- Sinks a control below the face of an operator's console, so that sleeves and boxes don't knock it. One carries an emergency stop, one a rotary main switch.
- Console: 2 mm steel sheet with an Ø104 hole. The part sits behind it, within 70 mm of the hole's centre.
- Both controls have a 22 mm shank and are clamped from behind.
- Emergency stop: 21.5 mm high, on a backing plate Ø60 and 1 mm thick. A palm must still strike it.
- Main switch: body Ø52, with a handle 50 mm long that ends 32 mm above its seat. Fingers must get round it.
- Powder coated with the console, wiped clean daily.
- 400 a year.

The depth is a balance. With the floor 14 mm below the rim and 2 mm of console above, each control sinks by 16 mm. The emergency stop, 22.5 mm with its plate, still stands 6.5 mm proud for a palm. The main switch's handle ends 16 mm above the console.

The flank is a cone from Ø104 at the rim to Ø80 at the floor. The floor takes the Ø60 plate flat, and fingers have at least 15 mm beside the handle. A cone with R3 bends also wipes clean.

It is a round dish in 1.5 mm DC01, so I spin it over a simple former; 400 a year doesn't need a press tool. A 9 mm rim goes behind the console for welding, Ø122 in all; its outer 7 mm lie flat. Further in, the bend curves away from the console and leaves a groove under the hole's edge, 0.5 mm high and 2 mm deep, which a cloth can't clean. So I have it filled all round with a bead of MS polymer sealant, after coating and before the controls go in, and wiped off flush with the hole's edge. The bead is no part of the spun dish, so the program only notes it. The floor has a Ø22.4 hole.

CAD program (CadQuery, mm):

```python
"""Switch well. A spun dish under the console; z = 0 is its rim's face."""

import math

import cadquery as cq

T = 1.5
WELL_D = 104
WELL_DEPTH = 14

r = WELL_D / 2  # the bend here leaves a groove under the console's edge, which is filled with sealant after coating
shift = T * math.tan(math.atan2(WELL_DEPTH, 12) / 2)  # from a bend's upper corner out to its lower one

rim_top, rim_under = (r, 0), (r + shift, -T)
floor_top, floor_under = (r - 12, -WELL_DEPTH), (r - 12 + shift, -WELL_DEPTH - T)

nearest = cq.selectors.NearestToPointSelector
section = (
    cq.Sketch()
    .polygon(
        [
            (r + 9, 0),
            rim_top,
            floor_top,
            (11.2, -WELL_DEPTH),
            (11.2, -WELL_DEPTH - T),
            floor_under,
            rim_under,
            (r + 9, -T),
            (r + 9, 0),
        ]
    )
    .vertices(nearest(rim_under) + nearest(floor_top))
    .fillet(3)
    .reset()
    .vertices(nearest(rim_top) + nearest(floor_under))
    .fillet(3 + T)
    .reset()
)

well = cq.Workplane("XZ").placeSketch(section).revolve(360, (0, 0, 0), (0, 1, 0))

result = well
```
